- What it is for: a comfortable hold on a thin metal lever, for four gloved fingers about 80 mm wide, wet or muddy.
- The lever ends in a flat tang. From the grip's mouth it is 78 mm long and 3 mm thick. It is 22 mm wide at the mouth and narrows by 0.6 degrees on each side.
- Each edge of the tang has two barbs 0.3 mm high and 5 mm long, whose steep shoulders are 15 and 30 mm from the mouth.
- At rest the grip's inner edge lies against a metal plate, close to the mouth, 13.7 mm from the tang's centreline. It stops the lever there.
- The fingers pull the outer edge toward that plate with up to 250 N, at mid-length.
- It must not rattle or slide off.
- 20,000 are needed a year.

A bare 3 mm edge would cut into the hand, so the grip spreads the pull over a body 85 mm long, 27.5 mm wide and 14.5 mm thick, with 5 mm rounded edges. The width puts the inner edge where the plate has to stop it. Twenty shallow flutes on the outer edge hold wet fingers.

It is moulded in PA6, which is tough enough for the knocks against the plate and springy enough to snap over the barbs. A solid body would sink and warp, so the hollow is 10 mm high at the mouth and 82 mm deep, with 0.6 degrees of draft.

That draft matches the tang's taper. The hollow starts 0.1 mm narrower than the tang and wedges on its edges. Three inner ribs, 2.9 mm apart across the 3 mm tang, press on its faces and stop the rattle. Four windows from the back take the barbs, with 0.6 mm corner radii to spread the strain.

CAD program (FreeCAD, mm):

```python
"""Grip."""

from math import radians, tan
import FreeCAD as App
import Part
from FreeCAD import Vector

T = 3  # the tang's thickness
GRIP_L, GRIP_W, GRIP_T, GRIP_END_R, GRIP_EDGE_R, GRIP_MOUTH_R = 85, 27.5, 14.5, 8, 5, 1.5
FLUTES, FLUTE_FIRST, FLUTE_PITCH, FLUTE_R, FLUTE_DEPTH = 20, 10, 3.1, 2, 0.35
TANG_W = 22
TANG_TIGHT = 0.1
BARBS = (-15, -30)
BARB_L = 5
WINDOW_R = 0.6  # the windows' corners
CORE_T, CORE_L, CORE_V, DRAFT = 10, 82, 2, 0.6
FINS, FIN_W, FIN_LEAD = [(-5.5, 0), (0, 180), (5.5, 0)], 0.8, 6  # inner ribs that bear on both faces of the tang


def prism(points, along):
    """A closed polygon, extruded."""
    return Part.Face(Part.makePolygon(points + points[:1])).extrude(along)


def rounded_rect(width, length, r, z):
    """A centred rectangle with round corners, at height z."""
    x, y = width / 2 - r, length / 2 - r
    arcs = [
        Part.makeCircle(r, Vector(cx, cy, z), Vector(0, 0, 1), 90 * k, 90 * k + 90)
        for k, (cx, cy) in enumerate([(x, y), (-x, y), (-x, -y), (x, -y)])
    ]
    edges = []
    for arc, following in zip(arcs, arcs[1:] + arcs[:1]):
        edges += [arc, Part.makeLine(arc.Vertexes[-1].Point, following.Vertexes[0].Point)]
    return Part.Wire(edges)


def grip_fin():
    """A rib inside the grip: a ramp at the mouth, then a crest that bears on the tang."""
    crest, root = (T - TANG_TIGHT) / 2, CORE_T / 2
    tip = FIN_W / 2
    base = tip + CORE_L * tan(radians(DRAFT))
    plan = prism(
        [Vector(x, y, 0) for x, y in [(-base, -CORE_L), (base, -CORE_L), (tip, 0), (-tip, 0)]],
        Vector(0, 0, CORE_T),
    )
    side = [(0, root), (-CORE_L, root), (-CORE_L, crest), (-FIN_LEAD, crest)]
    return prism([Vector(-CORE_T, y, z) for y, z in side], Vector(2 * CORE_T, 0, 0)).common(plan)


def grip_core():
    """The hollow in the grip: its tapered V sides wedge on the tang's edges, and its ribs press on the faces."""
    sections = []
    for depth in (0, CORE_L):
        less = depth * tan(radians(DRAFT))
        side, top = (TANG_W - TANG_TIGHT) / 2 - less, CORE_T / 2 - less
        half = [(side - CORE_V, -top), (side, -T / 2), (side, T / 2), (side - CORE_V, top)]
        points = [Vector(x, -depth, z) for x, z in half + [(-x, -z) for x, z in half]]
        sections.append(Part.makePolygon(points + points[:1]))
    core = Part.makeLoft(sections, True)
    fin = grip_fin()
    for x, turn in FINS:
        core = core.cut(fin.rotated(Vector(0, 0, 0), Vector(0, 1, 0), turn).translated(Vector(x, 0, 0)))
    return core


def grip_windows():
    """A window from the back for each of the tang's barbs."""
    width, length = 3.2, BARB_L + 0.6
    grow = GRIP_T * tan(radians(DRAFT))
    inner = rounded_rect(width, length, WINDOW_R, 0)
    outer = rounded_rect(width + 2 * grow, length + 2 * grow, WINDOW_R + grow, -GRIP_T)
    window = Part.makeLoft([inner, outer], True)
    windows = []
    for side in (-1, 1):
        for y in BARBS:
            windows.append(window.translated(Vector(side * (TANG_W / 2 - 1), y - BARB_L / 2, T / 2 + 0.3)))
    return windows


cored = True

grip = Part.makeBox(GRIP_W, GRIP_L, GRIP_T, Vector(-GRIP_W / 2, -GRIP_L, -GRIP_T / 2))
corners = [
    e for e in grip.Edges if e.CenterOfMass.y < -GRIP_L + 0.01 and abs(e.CenterOfMass.z) < 0.01
]
grip = grip.makeFillet(GRIP_END_R, corners)
rims = [
    e for e in grip.Edges if abs(e.CenterOfMass.z) > GRIP_T / 2 - 0.01 and e.CenterOfMass.y < -0.01
]
grip = grip.makeFillet(GRIP_EDGE_R, rims)
mouth = [e for e in grip.Edges if e.CenterOfMass.y > -0.01]
grip = grip.makeFillet(GRIP_MOUTH_R, mouth)

# drawn downwards, so that the cylinders' seams stay outside the grip
flutes = [
    Part.makeCylinder(
        FLUTE_R,
        GRIP_T,
        Vector(FLUTE_DEPTH - FLUTE_R - GRIP_W / 2, -FLUTE_FIRST - k * FLUTE_PITCH, GRIP_T / 2),
        Vector(0, 0, -1),
    )
    for k in range(FLUTES)
]
grip = grip.cut(flutes)
if cored:
    grip = grip.cut(grip_core()).cut(grip_windows())

result = grip
Part.show(result)
```
